This shell is the outer half of a toy robot's right thigh, which joins the hip block to the knee, 53 mm below the hip axis, and must stop the knee at 0° and 32° against a child's 1 N m, shared with the inner half. Outward from the parting, the knee block has a web to 1 mm, a 10 mm trunnion to 4.8 mm with a 10 × 1.5 mm O-ring round its foot, and a curved slot in the web between radii 6.7 and 10.2 mm, whose ends lie 1.73 mm beyond two lines from the knee axis, one straight down the shin and one 32° to the rear of it; the hip block's neck, 9.5 mm deep and 21 mm long, has 3.4 mm sockets 6.4 mm fore and aft, 20.5 mm below the hip. The inner half has 4.8 mm sockets on the knee axis and 27.2 mm below the hip, the boot leaves a round opening of 11.85 mm radius 12.7 mm out, and 100,000 are made a year.

The knee decides this piece: it has to turn, hold by friction and stop hard. It is moulded in ABS with a 1.8 mm wall.

A boss with a 10.25 mm bore turns on the trunnion. Its end stands 1.17 mm off the web, which squeezes the 1.5 mm O-ring by 22% for the holding friction. A round cheek, 11.5 mm in radius where the boot leaves 11.85, covers the joint.

The stop is a lug 3.4 mm wide in the web's slot. 1 N m at 8.35 mm is 120 N, of which this half takes 60 N on 2.9 × 0.95 mm, or 22 MPa. The lug is tied to the bearing boss and the cheek, so it can't fold over.

At the top, two 3.46 mm pegs press into the hip neck's sockets and take out the play. Two screw bosses enter the inner half's sockets, and their 2.3 mm screws come from that side, out of sight.

The model, in CadQuery:

```python
"""Right thigh outer."""

import math
import cadquery as cq

THIGH = 53
RANGE = dict(knee=(0, 32))
WALL, DRAFT = 1.8, 0.7
SLOPE, STEEP = math.tan(math.radians(DRAFT)), math.tan(math.radians(1.1))  # long bosses take more draft
SHUT_OFF = math.tan(math.radians(3))  # at a window's edge, where core and cavity shut on each other
GAP = 0.15  # at seams and inserts
PLAY = 0.25  # on the diameter of a moulded pivot
BIG = dict(pilot=1.8, boss=4.6)
SOCKET = 0.8  # how far a boss enters its mate
KNEE_PIVOT = dict(d=10, cord=1.5)
SQUEEZED = 0.78
X, Y, Z = cq.Vector(1, 0, 0), cq.Vector(0, 1, 0), cq.Vector(0, 0, 1)


def level(axis, w):
    """The sketch plane across an axis, at w along it."""
    return cq.Plane(axis * w, xDir=Y if axis == X else X, normal=Y * -1 if axis == Y else axis)


def outline(points, grow=0):
    """A closed wire through corners (u, v) or (u, v, radius), moved outward by grow."""
    corners = [cq.Vector(*p[:2]) for p in points]
    way = math.copysign(1, sum(a.cross(b).z for a, b in zip(corners, corners[1:] + corners[:1])))
    turns = []
    for k, (p, corner) in enumerate(zip(points, corners)):
        come, go = (corner - corners[k - 1]).normalized(), (corners[(k + 1) % len(points)] - corner).normalized()
        corner = corner + (come + go).cross(Z) * (way * grow / (1 + come.dot(go)))
        radius = max(p[2] + grow * math.copysign(1, way * come.cross(go).z), 0.1) if len(p) > 2 else 0
        half = math.acos(come.dot(go)) / 2
        reach = radius * math.tan(half)
        turns.append((corner - come * reach, corner + (go - come).normalized() * (radius / math.cos(half) - radius), corner + go * reach))
    edges = []
    for turn, following in zip(turns, turns[1:] + turns[:1]):
        if (turn[2] - turn[0]).Length > 1e-5:
            edges.append(cq.Edge.makeThreePointArc(*turn))
        if (following[0] - turn[2]).Length > 1e-4:
            edges.append(cq.Edge.makeLine(turn[2], following[0]))
    return cq.Wire.assembleEdges(edges)


def oblong(u0, u1, v0, v1, radius=0):
    return [(u, v, radius) if radius else (u, v) for u, v in ((u0, v0), (u1, v0), (u1, v1), (u0, v1))]


def stadium(place, wide, high):
    return oblong(place[0] - wide / 2, place[0] + wide / 2, place[1] - high / 2, place[1] + high / 2, min(wide, high) / 2)


def prism(axis, points, tip, root, grow=0, slope=SLOPE):
    """An outline at tip, which widens by its draft toward root."""
    wires = [outline(points, grow).moved(cq.Location(level(axis, tip))),
             outline(points, grow + slope * abs(root - tip)).moved(cq.Location(level(axis, root)))]
    return cq.Workplane(obj=cq.Solid.makeLoft(wires, True))


def lathe(place, profile):
    """A feature revolved along x from (radius, x) corners; the first and the last are joined to the axis."""
    out = cq.Vector(0, math.cos(math.radians(37)), math.sin(math.radians(37)))
    corners = [(0, profile[0][1]), *profile, (0, profile[-1][1])]
    plane = cq.Plane((0, *place), xDir=out, normal=out.cross(X))
    return cq.Workplane(plane).polyline(corners).close().revolve(360, (0, 0, 0), (0, 1, 0))


def pin(place, d, tip, root, slope=SLOPE):
    """A round post or hole, d across at its tip, with draft toward its root."""
    return lathe(place, [(d / 2, tip), (d / 2 + slope * abs(root - tip), root)])


def bore(place, d, mouth, end):
    """A blind hole, d across at its mouth, with a lead-in."""
    return lathe(place, [(d / 2 + 0.35, mouth - 0.1), (d / 2, mouth + 0.25), (d / 2 - 0.75 * SLOPE * (end - mouth), end)])


def slab(z0, z1, past=0):
    """All on one side of the parting between two heights, with draft."""
    return prism(X, oblong(-80, 80, z0, z1), -past, 50, slope=-SLOPE)


THIGH_ROWS = [(-55, -16, 10, 11.2, 5, 4, 3, 3, 3), (-51, -18.3, 10.3, 12, 6, 5, 4, 4, 3), (-44, -20.5, 11, 12.5, 7, 6, 4, 4, 2), (-30, -21, 12.5, 12.5, 7, 6, 4, 4, 2),
              (-20, -21, 13.7, 12.5, 7, 6, 4, 4, 2), (-16.5, -19.5, 13.4, 12.3, 7, 6, 5, 5, 3), (-12, -15.5, 12.3, 11.5, 6, 6, 6, 6, 3)]


def facets(u0, u1, height, across0, up0, across1, up1, blend, lean=2 * SLOPE):
    """Control points of half a section with two chamfers, blended at the corners."""
    lean0, lean1 = lean * (height - up0), lean * (height - up1)
    corners = [cq.Vector(*p) for p in ((u0, 0), (u0 + lean0, height - up0), (u0 + across0, height), (u1 - across1, height), (u1 - lean1, height - up1), (u1, 0))]
    points = [corners[0]]
    for a, b in zip(corners, corners[1:]):
        share = blend / math.hypot((b - a).Length, 3 * blend)
        points += [a + (b - a) * share, b - (b - a) * share, b]
    return [(p.x, p.y) for p in points]


def even(rows, step=2.5):
    """Rows at even steps, on curves that pass through the given ones and never overshoot them."""
    gaps = [math.hypot(b[0] - a[0], max(abs(v - u) for u, v in zip(a[1:4], b[1:4]))) for a, b in zip(rows, rows[1:])]
    rates = [[(v - u) / h for u, v in zip(a, b)] for a, b, h in zip(rows, rows[1:], gaps)]
    slopes = [rates[0], *([2 * p * q / (p + q) if p * q > 0 else 0 for p, q in zip(a, b)] for a, b in zip(rates, rates[1:])), rates[-1]]
    out, count = [], min(max(round(sum(gaps) / step), 14), 36)
    for i in range(count):
        s, k = i * sum(gaps) / (count - 1), 0
        while k < len(gaps) - 1 and s > gaps[k]:
            s, k = s - gaps[k], k + 1
        t, h = s / gaps[k], gaps[k]
        out.append([(1 + 2 * t) * (1 - t) ** 2 * a + t * (1 - t) ** 2 * h * p + t * t * (3 - 2 * t) * b + t * t * (t - 1) * h * q
                    for a, b, p, q in zip(rows[k], rows[k + 1], slopes[k], slopes[k + 1])])
    return out


def inset(net, depth, pull):
    """A net of control points, moved inward along its normals. Its edges stay in the parting, and its end rows stay level."""
    moved = []
    for i, row in enumerate(net):
        below, above, line = net[max(i - 1, 0)], net[min(i + 1, len(net) - 1)], []
        for j, p in enumerate(row):
            along = row[j + 1] - row[j - 1] if 0 < j < len(row) - 1 else pull * (1 if j == 0 else -1)
            normal = along.cross(above[j] - below[j]).normalized()
            if normal.dot(p - (row[0] + row[-1]) * 0.5) < 0:
                normal = normal * -1
            if j in (0, len(row) - 1):
                normal = (normal - pull * normal.dot(pull)).normalized()
            line.append(p - normal * depth)
        height = sum(p.z for p in line) / len(line)
        moved.append([cq.Vector(p.x, p.y, height) for p in line] if i in (0, len(net) - 1) else line)
    return moved


def curve(points):
    """The uniform cubic B-spline of these control points, drawn through its knots."""
    inner = len(points) - 3
    knots = [points[0],
             points[1] * (1 / 4) + points[2] * (7 / 12) + points[3] * (1 / 6),
             *[(a + b * 4 + c) * (1 / 6) for a, b, c in zip(points[2:], points[3:], points[4:-2])],
             points[-2] * (1 / 4) + points[-3] * (7 / 12) + points[-4] * (1 / 6),
             points[-1]]
    tangents = [(points[1] - points[0]) * (3 * inner), (points[-1] - points[-2]) * (3 * inner)]
    return cq.Edge.makeSpline(knots, tangents=tangents, parameters=[k / inner for k in range(inner + 1)], scale=False)


def half_form(rows, section, depth=0):
    """A smooth half body on the side of +x, depth under the skin. It reaches past the parting, to be trimmed there."""
    past = 1 + 0.3 * depth
    net = [[cq.Vector(w, u, row[0]) for u, w in section(*row[1:])] for row in even(rows)]
    net = [[row[0] - X * past, *row, row[-1] - X * past] for row in (inset(net, depth, X) if depth else net)]
    wires = [cq.Wire.assembleEdges([curve(row), cq.Edge.makeLine(row[-1], row[0])]) for row in net]
    return cq.Workplane(obj=cq.Solid.makeLoft(wires))


CHEEK = [(11.7, 9.6), (11.7, 11), (11.5, 12.6), (10.5, 15), (9.5, 16)]
BLOCK_WEB = 1
TRUNNION = 4.8
THIGH_TOP, THIGH_LIPS = -13.5, (2.4, 11.6)  # the front and rear lower edges, over the knee axis; they lean by 3 degrees for the mould's shut-off
THIGH_SCREW = (0, -27.2)
KNEE_LUG, KNEE_LUG_RADII = 3.4, (6.9, 9.8)  # a lug of each thigh half runs in a curved slot of the block
THIGH_RIB = (4.4, -43, -23, -22.2)  # width, lower end, upper end, front
THIGH_PANEL, THIGH_PANEL_FRONT = [(-5.1, -46.4, 4), (5.1, -46.4, 4), (5.1, -19.6), (-5.1, -19.6)], -21.35
HIP_NECK = [(0, -10.5), (9.5, -10.3, 7), (9.5, 10.3, 7), (0, 10.5)]
NECK_PEGS = [(-6.4, -20.5), (6.4, -20.5)]
NECK_PEG, NECK_TIGHT = 3.4, 0.06  # four pegs of the thigh are pressed into sockets of the neck
NECK_SOCKET, NECK_GRIP = 4.4, 7.5  # a socket is straight between these distances from the neck's seam


def over_lips(grow=0):
    """All above the thigh's lower edges."""
    front, rear = (z - THIGH for z in THIGH_LIPS)
    return prism(X, [(-30, front - 0.6), (-4, front + 0.3), (4, rear), (30, rear), (30, 0), (-30, 0)], -4, 30, grow + 4 * SHUT_OFF, -SHUT_OFF)


def thigh_form(depth=0):
    """The half shell's outside, or the room in it."""
    return (
        half_form(THIGH_ROWS, facets, depth)
        .intersect(slab(-2 * THIGH, THIGH_TOP - depth, past=3 * bool(depth)))
        .intersect(over_lips(0.5 * bool(depth)))
    )


def knee_lug():
    """It clears the O-ring, and is tied to the bearing's boss and to the cheek behind it."""
    inner, outer = KNEE_LUG_RADII
    steps = [(inner, 0.05), (outer, 0.05), (outer + 0.12, 9.7), (outer + 0.8, 9.75), (outer + 0.8, 13), (outer - 0.6, 14.6), (inner - 1.1, 14.6), (inner - 1.1, 2.5), (inner - 0.03, 2.45)]
    return (
        cq.Workplane("XZ").polyline([(x, -r) for r, x in steps]).close().extrude(5, both=True)
        .intersect(prism(X, oblong(-KNEE_LUG / 2, KNEE_LUG / 2, -15, 0), 0, 16))
    )


def thigh_half():
    knee, (wide, low, high, front) = (0, -THIGH), THIGH_RIB
    seat, radius = BLOCK_WEB + SQUEEZED * KNEE_PIVOT["cord"], (KNEE_PIVOT["d"] + PLAY) / 2

    panel = prism(Y, THIGH_PANEL, THIGH_PANEL_FRONT - 0.1, THIGH_PANEL_FRONT + 2.1, slope=0.8).intersect(
        prism(X, oblong(THIGH_PANEL_FRONT, 0, -THIGH, 0), 0, 20, slope=-STEEP))
    rib = prism(Y, stadium((0, (low + high) / 2), wide, high - low), front, front + 2.4, -0.3, 0.3).intersect(slab(low - 5, high + 5))
    part = thigh_form().union(panel).union(rib).cut(thigh_form(WALL))

    part = (
        part
        .cut(lathe(knee, [(12.4, 13.5), (12.3, 12), (11.7, 11.8)]).intersect(slab(-THIGH + 6, 0)))
        .union(lathe(knee, CHEEK))
        .cut(lathe(knee, [(10, 9), (9.8, 12.4), (8.9, 14.2)]))
        .cut(prism(Z, HIP_NECK, THIGH_TOP - 3, THIGH_TOP + 2, GAP, 0))
    )

    bearing = pin(knee, 13.4, seat, 15, STEEP).cut(
        lathe(knee, [(radius + 0.15, seat - 0.1), (radius, seat + 0.3), (radius - 0.05, TRUNNION), (radius - 0.17, 10), (radius - 0.27, 16)]))
    part = part.union(bearing)

    r, root = (NECK_PEG + NECK_TIGHT) / 2, HIP_NECK[1][0] + GAP
    peg = [(r - 0.4, NECK_SOCKET), (r, NECK_SOCKET + 0.4), (r, NECK_GRIP), (r + STEEP * (root - NECK_GRIP), root), (2.6, root), (2.63, 11.4)]
    for place in NECK_PEGS:
        part = part.union(lathe(place, peg))

    part = part.union(knee_lug().rotate((0, 0, 0), (1, 0, 0), RANGE["knee"][1]).translate((0, *knee)))
    part = part.cut(cq.Workplane("YZ", origin=(15.4, *knee)).slot2D(14, 1.5, 36).extrude(2))

    for place, root in ((knee, 15), (THIGH_SCREW, 11.5)):
        part = part.union(pin(place, BIG["boss"], -SOCKET, root)).cut(bore(place, BIG["pilot"], -SOCKET, root - 1.2))
    return part


piece = thigh_half()

result = piece.mirror("YZ")
```
